- Right-hand side wall of a small robot's steel chassis; 30 a year.
- Datum: floor under the drive axle; y to the rear, z up. The wall's inner face is 84 mm right of centre.
- Floor plate's top: z 32, back to y 90. Front bulkhead: y −131, above z 160. Scanner shelf's underside: z 160, forward of that. Cross rails at the rear: y 182. Dock bridge: y 180 to 209, z 102 to 150.
- Front castor's bracket, welded on outside: y −216 to −166, z 61 to 160. The rear castor's block, on the rocker, crosses below the wall at y 143 to 190 and rises to z 93.
- Welded on inside: battery strap, y −24 to 16, up to z 163; tray ledge, y 30 to 182, z 203 to 206.
- Deck's underside: z 268, with M6 screws 107 mm from centre at y −110, 25 and 160.
- Rocker pivot: 22 mm boss at y 60, z 50; 230 N upward, 700 N in a knock. A 12 mm shaft of C45 runs through this boss and the left wall's; wheel and castor put the load 133 mm from centre.
- The rocker swings from −4° (front up) to +2.5°. It carries a 60 mm gearmotor through the wall at y 66, z 166, with 2 mm of belt adjustment, and a 16 mm stop buffer at y −36, z 92 that must end the swing.
- The rocker's face runs 94 mm from centre; the gearmotor's 80 mm flange reaches in to 88 mm.
- As y/z: 25 mm cable grommets at −22/185, −22/240, 158/178, 158/236; M4 screws of outside units at −58/246, −110/130, −141/116, −195/116; M6 for cable clips at 25/238.5, 112/238.5.

The wall joins floor, shelf, rails and deck and carries the pivot, so it is one sheet that can be welded to all but the deck, which is aluminium and screwed on: 3 mm mild steel, laser cut and folded once. A knock acts 133 − 85.5 = 47.5 mm outside the wall's middle, and the shaft takes that moment between the two walls: 700 × 47.5 / 170 mm³ = 196 MPa, where C45 yields at about 340. This wall then bears 700 × (133 + 85.5) / 171 = 894 N at the boss, or 894 / (22 × 3) = 14 MPa, so strength is no issue. The 3 mm leaves 1 mm to the gearmotor's flange, which swings past. That is too little in a knock: the shaft bends by 700 × 47.5 × 171 / (3 × 210,000 × 1018 mm⁴) = 0.0089 rad at the wall, and the flange's top edge, 156 mm above the pivot, tips in by 1.4 mm and strikes the wall. The shaft must be 16 mm thick, with bushes to suit; it is 3.2 times as stiff, which makes that 0.4 mm, and it still fits a 22 mm boss, so the wall stays as drawn.

The top folds outward to 122 mm from centre, which puts the deck's screws in the flange, with pressed-in nuts. The front is cut back above z 160 for the shelf and bulkhead.

The gearmotor gets a closed window instead of a notch, because it lies high and the metal below ties front to rear. The window is a slot 72 mm wide along the swing: 6 mm round the motor, of which belt adjustment uses 2. The buffer's slot is 18 mm wide, and its ends meet the buffer at −4° and +2.5°. The boss has a 22.4 mm hole, so it can be lined up before welding.

The model, in CadQuery:

```python
"""Right cheek."""

import math
import cadquery as cq

CLINCH = {4: 5.4, 6: 8.7}  # hole
FOOT_Z = 268  # the deck's underside
NOSE_Y = 250
SIDE_X = 198
SKIRT_Z = 28
LINER_Y = -134
SHELF_Z, SHELF_T = 160, 3
RAIL_Y = 182
STEEL_T = 3
FLOOR_T = 4
FLOOR_Z = SKIRT_Z + FLOOR_T  # top of the floor plate
CHEEK_X = 84  # inner faces
CHEEK_OUT = CHEEK_X + STEEL_T
CHEEK_FRONT = LINER_Y + SHELF_T
FLOOR_Y = (-208, 90)
CHEEK_NOSE = -216
BRIDGE_Y, BRIDGE_Z = (180, 209), (102, 150)
GROMMET_HOLE = 25
WAYS = {"front low": (-22, 185), "front high": (-22, 240), "rear low": (158, 178), "rear high": (158, 236)}  # y, z; where cables pass both cheeks
HARNESS_Y = (112, 25)
HARNESS_Z = 224
P_CLIP_HX = 14.5
DECK_SCREWS = [(-107, y) for y in (-110, 25, 160)]
WHEEL_D = 150
AXLE_Z = WHEEL_D / 2
ROCKER_SWING = (-4, 2.5)  # with the wheel on a hump, and in a dip
PIVOT = (60, 50)
PIVOT_BOSS_D = 22
STOP_PIN = (-36, 92)
STOP_D = 16
STOP_PLAY = 1
CASTOR_H = 61
BELT_PITCH = 5
BELT_TEETH = 75
PULLEY_TEETH = 30
BELT_SPAN = (BELT_TEETH - PULLEY_TEETH) * BELT_PITCH / 2
BELT_RISE = 54  # degrees
GEAR_D = 60
BEND_R = STEEL_T  # inside

CHEEK_UNITS = {  # what hangs on the cheek, and its screws (y, z)
    "Safety relay": [(-84 + 26, 188 + 58), (-84 - 26, 188 - 58)],
    "Charge guard": [(-168 - 27, 116), (-168 + 27, 116)],
}


def travel(point):
    """y and z of a point on a rocker, at both ends of its swing."""
    y, z = point[0] - PIVOT[0], point[1] - PIVOT[1]
    ends = []
    for angle in ROCKER_SWING:
        c, s = math.cos(math.radians(angle)), math.sin(math.radians(angle))
        ends.append((PIVOT[0] + y * c - z * s, PIVOT[1] + y * s + z * c))
    return ends


def on_belt(along):
    """y and z of a point so far from the axle toward the motor."""
    rise = math.radians(BELT_RISE)
    return along * math.cos(rise), AXLE_Z + along * math.sin(rise)


def swing_slot(point, d, trim=0):
    """A cutter for the travel of a point on the rocker, shortened by trim at each end."""
    a, b = travel(point)
    length = math.dist(a, b) - 2 * trim + d
    angle = math.degrees(math.atan2(b[1] - a[1], b[0] - a[0]))
    return (
        cq.Workplane("YZ")
        .center((a[0] + b[0]) / 2, (a[1] + b[1]) / 2)
        .slot2D(length, d, angle)
        .extrude(-SIDE_X)
    )


def cheek_holes(places, d):
    """A cutter for plain holes through the cheek, at y and z."""
    return cq.Workplane("YZ").pushPoints(places).circle(d / 2).extrude(-SIDE_X)


outline = [
    (CHEEK_FRONT, FLOOR_Z), (FLOOR_Y[1] - 6, FLOOR_Z), (FLOOR_Y[1] - 6, CASTOR_H), (136, BRIDGE_Z[0]),
    *[(BRIDGE_Y[1], z) for z in BRIDGE_Z], (RAIL_Y, 170), (RAIL_Y, FOOT_Z + 1),
    (CHEEK_FRONT, FOOT_Z + 1), (CHEEK_FRONT, SHELF_Z), (CHEEK_NOSE, SHELF_Z), (CHEEK_NOSE, CASTOR_H), (-146, CASTOR_H),
]

bend_x, bend_z = -CHEEK_OUT - BEND_R, FOOT_Z - STEEL_T - BEND_R
plate = (
    cq.Workplane("XZ")
    .moveTo(-CHEEK_X, FLOOR_Z)
    .lineTo(-CHEEK_X, bend_z)
    .tangentArcPoint((bend_x, FOOT_Z), relative=False)
    .lineTo(-122, FOOT_Z)
    .lineTo(-122, FOOT_Z - STEEL_T)
    .lineTo(bend_x, FOOT_Z - STEEL_T)
    .tangentArcPoint((-CHEEK_OUT, bend_z), relative=False)
    .lineTo(-CHEEK_OUT, FLOOR_Z)
    .close()
    .extrude(NOSE_Y, both=True)
)
plate = plate.intersect(cq.Workplane("YZ").polyline(outline).close().extrude(-SIDE_X))

plate = (
    plate
    .cut(swing_slot(on_belt(BELT_SPAN), GEAR_D + 12))
    .cut(swing_slot(STOP_PIN, STOP_D + 2 * STOP_PLAY, STOP_PLAY - 0.03))
    .cut(cheek_holes([PIVOT], PIVOT_BOSS_D + 0.4))
    .cut(cheek_holes(list(WAYS.values()), GROMMET_HOLE))
    .cut(cheek_holes([p for holes in CHEEK_UNITS.values() for p in holes], CLINCH[4]))
    .cut(cheek_holes([(y, HARNESS_Z + P_CLIP_HX) for y in HARNESS_Y], CLINCH[6]))
)

deck_holes = (
    cq.Workplane("XY", origin=(0, 0, FOOT_Z))
    .pushPoints(DECK_SCREWS)
    .circle(CLINCH[6] / 2)
    .extrude(-STEEL_T)
)
result = plate.cut(deck_holes)
```
